This part roofs the electronics bay of a 5-inch quadcopter and carries its battery: 230 g, 75 x 35 mm, centred on x 31, pressing with 17 N in a pull-out.

All places are from the middle of the motors, nose to -x. It rests on five M3 standoffs, 5 mm across, at (-33, 0), (33, ±14) and (70, ±8). Two camera plates reach up into it with tabs 5.5 long, 3 wide and 2 high, centred on (-32, ±15.5); they must be located here.

Ahead of it the flight camera tilts about x -55, 6 mm below this part's underside, and its rear corner sweeps 16.4 mm. Propellers of 127 mm turn about (±70, ±85), possibly at the same height. Pilots take this part off by hand, and a strap runs round it. We need 2,000 a year, after a fit set from rack sheet.

A flat plate does the job, routed from 2 mm phenolic laminate for the fit set and carbon-epoxy for flight. At 2 mm the camera plates' tabs end flush with its top.

The front edge is at x -39.5, which is 16.7 mm from the camera's pivot and just outside its sweep. The front part of the plate is 40 mm wide. At that width it would pass the rear propellers by 1.4 mm, so from x 16.5 the sides taper by 8.5 degrees each.

The longest span is 66 mm. With all 17 N in its middle the moment is 280 N mm, or 15 MPa in the 28 mm left beside the long windows. There are four pointed windows, their corners rounded to 0.65 mm for the cutter.

The tab slots are 5.65 x 3.3 mm, which allows for sheet thickness, and their corners are relieved to clear the tabs' edges. Both faces are chamfered 0.3 mm for hands and strap.

The part in build123d (millimetres):

```python
"""Top plate."""

import math
from build123d import *

PLATE_T = 2
CAGE_T = 3
M3_HOLE = 3.2
PLATE_CHAMFER = 0.3
END_PLAY = 0.15  # a slot is this much longer than its tab; each is routed to 0.05
TAB_PLAY = 0.3  # across a tab: 0.2 for the sheet's thickness, 0.1 for the cut
SLOT_RELIEF = 1.3  # rounds that clear the corners of a slot
WINDOW_R = 0.65
DECK_W = 40
TAPER_X = 16.5
TAPER_ANGLE = 8.5
TAIL_X = 74
TAIL_R = 4
FRONT_UPRIGHT = (-33, 0)
MIDDLE_UPRIGHT = (33, 14)
REAR_UPRIGHT = (70, 8)
TOP_FRONT_X = -39.5
TOP_CORNER_R = 1.5
TAPER_R = 80
LONG_WINDOW = (5.5, 19.5, 29.5, 6.5, 12.5)  # x of the square end, the shoulder and the point; y of the inner and outer side
SHORT_WINDOW = (61.5, 55.5, 51, 2.5, 6)
WINDOW_FLANK_R = 35  # the hollow sweep from shoulder to point
CAGE_GAP = 28  # between the camera plates, which grip a full-size flight camera by its M2 side screws
CAGE_Y = (CAGE_GAP + CAGE_T) / 2
TAB_X = -32
TAB_L = 5.5


def both_sides(points):
    return [(x, side * y) for x, y in points for side in (1, -1)]


UPRIGHTS = [FRONT_UPRIGHT, *both_sides([MIDDLE_UPRIGHT, REAR_UPRIGHT])]


def corners(sketch, *points):
    return [sketch.vertices().sort_by_distance((x, y, 0))[0] for x, y in points]


def tail_half_width(x, inset=0):
    taper = math.radians(TAPER_ANGLE)
    return DECK_W / 2 - (x - TAPER_X) * math.tan(taper) - inset / math.cos(taper)


def rims(plate):
    """The edges of a plate's two faces. They are eased wherever a hand, wire or strap can touch."""
    return plate.edges().filter_by(Plane.XY)


def deck(front, rear, inset=0):
    """The top deck's outline: parallel sides, then the tapered tail."""
    half = DECK_W / 2 - inset
    side = [(front, half), (TAPER_X, half), (rear, tail_half_width(rear, inset))]
    with BuildSketch() as outline:
        Polygon(*[(x, -y) for x, y in side], *side[::-1], align=None)
        fillet(corners(outline, *both_sides([side[1]])), TAPER_R)
    return outline.sketch


def windows(radius):
    """The four pointed openings of the top deck."""
    with BuildSketch() as openings:
        for end, shoulder, point, inner, outer in (LONG_WINDOW, SHORT_WINDOW):
            with BuildLine():
                Polyline((shoulder, outer), (end, outer), (end, inner), (point, inner))
                RadiusArc((point, inner), (shoulder, outer), math.copysign(WINDOW_FLANK_R, point - end))
            make_face()
        if radius:
            fillet(openings.vertices(), radius)
        mirror(about=Plane.XZ)
    return openings.sketch


def tab_slot():
    """The slot for a cage plate's tab, with relieved corners."""
    length, width = TAB_L + END_PLAY, CAGE_T + TAB_PLAY
    with BuildSketch() as slot:
        Rectangle(length, width)
        with GridLocations(length - SLOT_RELIEF, width, 2, 2):
            Circle(SLOT_RELIEF / 2)
    return slot.sketch


blank, slot = deck(TOP_FRONT_X, TAIL_X), tab_slot()
openings = windows(WINDOW_R)  # the points are rounded for the cutter
with BuildPart() as plate:
    with BuildSketch() as outline:
        add(blank)
        fillet(outline.vertices().group_by(Axis.X)[0], TOP_CORNER_R)
        fillet(outline.vertices().group_by(Axis.X)[-1], TAIL_R)
        add(openings, mode=Mode.SUBTRACT)
    extrude(amount=PLATE_T)
    chamfer(rims(plate), PLATE_CHAMFER)
    with BuildSketch():
        with Locations(*UPRIGHTS):
            Circle(M3_HOLE / 2)
        with Locations(*both_sides([(TAB_X, CAGE_Y)])):
            add(slot)
    extrude(amount=PLATE_T, mode=Mode.SUBTRACT)

result = plate.part
```
